This is the front end of a dry hull that works under 1 MPa of water. It joins the hull's tube to a thick acrylic window and must keep the water out at both.

Distances run forward from the tube's end:
- The aluminium tube is 206 mm outside and 196 inside, bored to 198.5 for the last 26 mm. The joint is permanent.
- The window's plain rim is 193 mm across. Its foot, 181 mm inside, stands at 8 mm on a 1 mm rubber ring. Its brim begins at 26 mm.
- A ring with an M204 × 1.5 inside thread holds the brim. It starts at 6 mm, and its thread ends at 25.
- The hull slides through a 206.6 mm bore, so nothing behind the ring may be larger.
- An instrument tray 183 mm across slides forward along the tube's floor and must end up centred. Its 179 mm nose passes on toward the window.
- At depth, the window presses back with 29 kN.
- One a year.

Every surface here is round and must share one axis, so it is turned from 6061 bar and anodised, with some faces masked.

A 198.3 mm lap, 25 long, goes into the tube and leaves 0.1 mm a side for epoxy. Pressure does not load the bond: the full 33 kN lands on the shoulder against the tube's end, at about 16 MPa.

The window's rim is plain, so the seals go in the 193.4 mm bore: two grooves, 4 wide, that squeeze 3 mm O-rings by 0.65. That leaves about 2.2 mm between groove floor and thread root, the thinnest wall round the window. The thread has a relief behind it for the tool to run out.

The window's seat is at 7 mm, which allows for the rubber ring. Its aperture of 180 mm passes the tray's nose. Behind it the bore is 184, and a 12 mm long cone opens to the tube's 196, so the tray climbs off the floor and centres itself.

CAD program (CadQuery, mm):

```python
"""Front flange."""

import cadquery as cq

LEAD_IN = 0.5
HULL_D = 206
HULL_Y = 6
HULL_WALL = 5  # for ten bar outside
HULL_SEAT_D, HULL_SEAT_L, BOND_GAP = 198.5, 25, 0.2  # bonded laps
HULL_BORE = 184
RAMP_L = 12  # a cone in each flange lifts the tray from the tube's floor into the bore
SEAL_GROOVE_W = 4
SEAL_GROOVE_H = 2.35
PORT_THREAD = 204
PORT_THREAD_L = 16
PORT_RELIEF_D = 201.6
PORT_NOSE, PORT_SHOULDER, PORT_SHOULDER_T, PORT_APERTURE = 19, 1, 4, 180  # the flange's end and its seat for the window, both from the threaded ring's rear end, which lies HULL_Y ahead of the tube's end; the seat's thickness and aperture
PORT_BORE, PORT_GROOVES = 193.4, (3.5, 9.5)  # the seals lie in the flange, so the acrylic has no notch
WINDOW_RIM_D = 193


def flange_lap():
    """From the bore down the tray's ramp, and round the spigot that is bonded into the hull tube, whose end is z = 0."""
    lap = (HULL_SEAT_D - BOND_GAP) / 2
    return [(HULL_BORE / 2, RAMP_L - HULL_SEAT_L), (HULL_D / 2 - HULL_WALL, -HULL_SEAT_L), (lap - LEAD_IN, -HULL_SEAT_L), (lap, LEAD_IN - HULL_SEAT_L), (lap, 0), (HULL_D / 2, 0)]


face, seat, thread, bore = HULL_Y + PORT_NOSE, HULL_Y + PORT_SHOULDER, PORT_THREAD / 2, PORT_BORE / 2
relief, run_out, floor = PORT_RELIEF_D / 2, face - PORT_THREAD_L, WINDOW_RIM_D / 2 + SEAL_GROOVE_H
grooves = [(r, face - start - along) for start in PORT_GROOVES for r, along in ((bore, 0), (floor, 0), (floor, SEAL_GROOVE_W), (bore, SEAL_GROOVE_W))]
flange = (
    cq.Workplane("XZ")
    .polyline([
        *flange_lap(), (HULL_D / 2, HULL_Y - 1), (relief, HULL_Y - 1), (relief, run_out), (thread, run_out), (thread, face - 1), (thread - 1, face),
        (bore + LEAD_IN, face), (bore, face - LEAD_IN), *grooves, (bore, seat), (PORT_APERTURE / 2 + LEAD_IN, seat), (PORT_APERTURE / 2, seat - LEAD_IN),
        (PORT_APERTURE / 2, seat - PORT_SHOULDER_T), (HULL_BORE / 2, seat - PORT_SHOULDER_T)])
    .close()
    .revolve(360, (0, 0, 0), (0, 1, 0))
)

result = flange
```
